A servo motor's encoder has its own small spindle, which rides on the end of the motor shaft. Design that spindle. Positions run rearward from the front face of its first bearing.

- Motor shaft end: round, 5.99 mm, from -9 to +5.
- Two bearings, 12 x 21 x 5, side by side from 0 to 10, pressed on from the rear.
- The code disc's hub, bore 12 mm and 4.5 mm long, is bonded on from 10.
- The brake housing's wall is at -9. The encoder body, bore 19 mm, starts at -1.7.

During assembly the spindle is turned on the shaft to set its phase, at any angle, and then locked. Access is only from the side, ahead of the body, past four spring legs 11 mm wide, 90° apart and 19 to 24 mm from the axis. Speed is 3000 rpm with almost no torque. The space is dry and closed. 3,000 a year.

Any runout here shows up as an error in the code disc's signal. The 6 mm bore is therefore reamed in the same chucking that turns the bearing seats. Stainless 303 cuts cleanly and won't rust beside the glass disc.

Locking at any angle rules out a key, so a 14 mm collar ahead of the bearings takes two M3 set screws, each with 4 mm of wall. They lie 135° apart: if a spring leg hides one, the other faces a gap. Their centres are at -4.5, clear of the encoder body.

The collar is 7.5 mm long and leaves 1.5 mm to the brake housing. It is also the bearings' stop, and the spindle stands on it while they are pressed on. The bearing seat is 12.01 mm. Beyond 10 mm it drops to 11.97 mm, which leaves room for adhesive under the disc hub.

CAD program (FreeCAD, mm):

```python
"""Encoder shaft."""

import math

import FreeCAD as App
import Part
from FreeCAD import Vector

BEARING_FIT = 0.01  # k5
EDGE = 0.3
STUB_D = 6
COLLAR_L = 7.5
SET_SCREW_Z = -4.5
SET_SCREW_ANGLES = (0, 135)
ENCODER_SHAFT_STEPS = [(14, 0), (12 + BEARING_FIT, 10), (11.97, 14.5)]


def contour(steps, start=0, inside=False, edge=EDGE):
    """(radius, z) along a row of steps, with a lead-in chamfer on each outer corner."""
    way, points = -1 if inside else 1, []
    for k, (d, end) in enumerate(steps):
        rises = [way * (d - steps[j][0]) / 2 if 0 <= j < len(steps) else 2 * edge for j in (k - 1, k + 1)]
        first, last = [min(edge, round(rise / 2, 1)) if rise > 0.15 else 0 for rise in rises]
        points += [(d / 2 - way * first, start), (d / 2, start + first)] if first else [(d / 2, start)]
        points += [(d / 2, end - last), (d / 2 - way * last, end)] if last else [(d / 2, end)]
        start = end
    return points


def bore(steps, start=0):
    return contour(steps, start, inside=True)


def half_section(outside, inside):
    points = [Vector(r, 0, z) for r, z in outside + inside[::-1]]
    return Part.Face(Part.makePolygon(points + points[:1]))


shaft = half_section(
    contour(ENCODER_SHAFT_STEPS, -COLLAR_L),
    bore([(STUB_D, ENCODER_SHAFT_STEPS[-1][1])], -COLLAR_L),
).revolve(Vector(0, 0, 0), Vector(0, 0, 1), 360)

for angle in SET_SCREW_ANGLES:
    direction = Vector(math.cos(math.radians(angle)), math.sin(math.radians(angle)), 0)
    shaft = shaft.cut(Part.makeCylinder(3 / 2, 10, Vector(0, 0, SET_SCREW_Z), direction))

result = shaft
Part.show(result)
```
